If a wafer pod is knocked off its seating pins on the lower deck of a cart, this guard must keep it from sliding out at the side. It stands on a 30 mm wide rail between two posts whose facing sides are 570 mm apart. Heights count from the rail's top, where the pin tips reach 40 mm. Widths count from the rail's outer face, with which the guard should be flush. The rail has a 3 mm breather hole at mid-length, 15 mm in, and any hollow in the guard must connect to it, since the parts get hot in joining. Leave a few millimetres of the rail's inner edge free for a seam. The pod weighs 10 kg. Wiped with isopropanol; 400 a year.

Height comes first: 40 mm, level with the pin tips, so a pod that has dropped off them meets a wall. Stock 25 × 40 × 1.5 box tube in 304 gives that in one saw cut. It has rounded 2 mm corners and no edge for wipes to snag on.

The 25 mm width, flush with the rail outside, leaves 5 mm of rail inside for the weld. Both ends are cut square at 570 mm and butt against the posts, which close them.

A 3 mm hole in the underside at mid-length lets hot air out into the rail. The guard is narrower than the rail, so the hole sits 2.5 mm inward of the guard's own centreline to meet the one below.

CAD program (build123d, mm):

```python
"""Lower side rim."""

from build123d import *

WIDTH, DEPTH = 680, 630
TUBE, CORNER = 30, 2
WALL = 1.5
LOWER_DECK, UPPER_DECK = 230, 680  # top of the rails, level with the mats
RIM_W, RIM_H = 25, 40  # both decks; as high as the pins, so that a displaced pod meets them
CROSS, CROSS_HOLE = 20, 12.3  # a tube under each row of pins
VENT = 3
SHEET = 2
FOOT_T = 4
HANDLE_SPAN = 510
POD_Y = -40  # the wafers' axis, the same on both decks
PIN_X, PIN_DOOR_Y, PIN_BACK_Y = 115, 80, -120
CASTOR_H = 145
LEG_X = (WIDTH - TUBE) / 2
INNER_W, INNER_D = WIDTH - 2 * TUBE, DEPTH - 2 * TUBE
LEG_FOOT = CASTOR_H + FOOT_T
LEG_L = UPPER_DECK - TUBE - LEG_FOOT
TOP, UNDER, INNER, OUTER = 0, 180, -90, 90
TO_RIM = [(0, 0, VENT, TOP)]
TO_RAIL = [(0, (RIM_W - TUBE) / 2, VENT, UNDER)]
TO_CROSS = [(POD_Y + y, 0, VENT, INNER) for y in (PIN_BACK_Y, PIN_DOOR_Y)]
TO_LEGS = [(side * (LEG_X - TUBE / 4), 0, VENT, UNDER) for side in (-1, 1)]
TO_HANDLE = [(side * HANDLE_SPAN / 2, 0, VENT, OUTER) for side in (-1, 1)]
TO_LOWER_RAILS = [(LEG_FOOT + LEG_L / 2 - LOWER_DECK + TUBE / 2, 0, VENT, wall) for wall in (TOP, INNER)]
TO_AIR = [(0, 0, VENT, UNDER)]
TUBES = {
    "leg": (LEG_L, TUBE, TUBE, (), TO_LOWER_RAILS),
    "top_front_rail": (WIDTH, TUBE, TUBE, (-1, 1), []),
    "top_side_rail": (DEPTH, TUBE, TUBE, (-1, 1), TO_CROSS),
    "top_rear_rail": (WIDTH, TUBE, TUBE, (-1, 1), TO_RIM + TO_LEGS + TO_HANDLE),
    "lower_front_rail": (INNER_W, TUBE, TUBE, (), []),
    "lower_side_rail": (INNER_D, TUBE, TUBE, (), TO_RIM + TO_CROSS + TO_AIR),
    "lower_rear_rail": (INNER_W, TUBE, TUBE, (), TO_RIM),
    "front_cross_member": (INNER_W, CROSS, CROSS, (), [(0, 0, CROSS_HOLE, wall) for wall in (TOP, UNDER)]),
    "rear_cross_member": (INNER_W, CROSS, CROSS, (), [(x, 0, CROSS_HOLE, wall) for wall in (TOP, UNDER) for x in (-PIN_X, PIN_X)]),
    "lower_side_rim": (INNER_D, RIM_W, RIM_H, (), TO_RAIL),
    "lower_rear_rim": (INNER_W, RIM_W, RIM_H, (), TO_RAIL),
    "upper_side_rim": (DEPTH - SHEET, RIM_W, RIM_H, (1,), []),
    "upper_rear_rim": (WIDTH, RIM_W, RIM_H, (-1, 1), TO_RAIL),
}


def on_wall(w, h, along, across, wall):
    """A place on a box tube's outside, with z pointing out."""
    return Rot(X=wall) * Pos(along, across, (h if wall in (TOP, UNDER) else w) / 2)


def box_tube(length, w, h, mitred, holes):
    """Along x, about its middle; mitres leave the outer face, at -y, longest."""
    with BuildPart() as tube:
        with BuildSketch(Plane.YZ):
            RectangleRounded(w, h, CORNER)
            RectangleRounded(w - 2 * WALL, h - 2 * WALL, CORNER - WALL, mode=Mode.SUBTRACT)
        extrude(amount=length / 2, both=True)
        for end in mitred:
            split(bisect_by=Plane((end * length / 2, -w / 2, 0), z_dir=(-end, -1, 0)))
        for along, across, d, wall in holes:
            with Locations(on_wall(w, h, along, across, wall)):
                Cylinder(d / 2, 4 * WALL, mode=Mode.SUBTRACT)
    return tube.part


result = box_tube(*TUBES['lower_side_rim'])
```
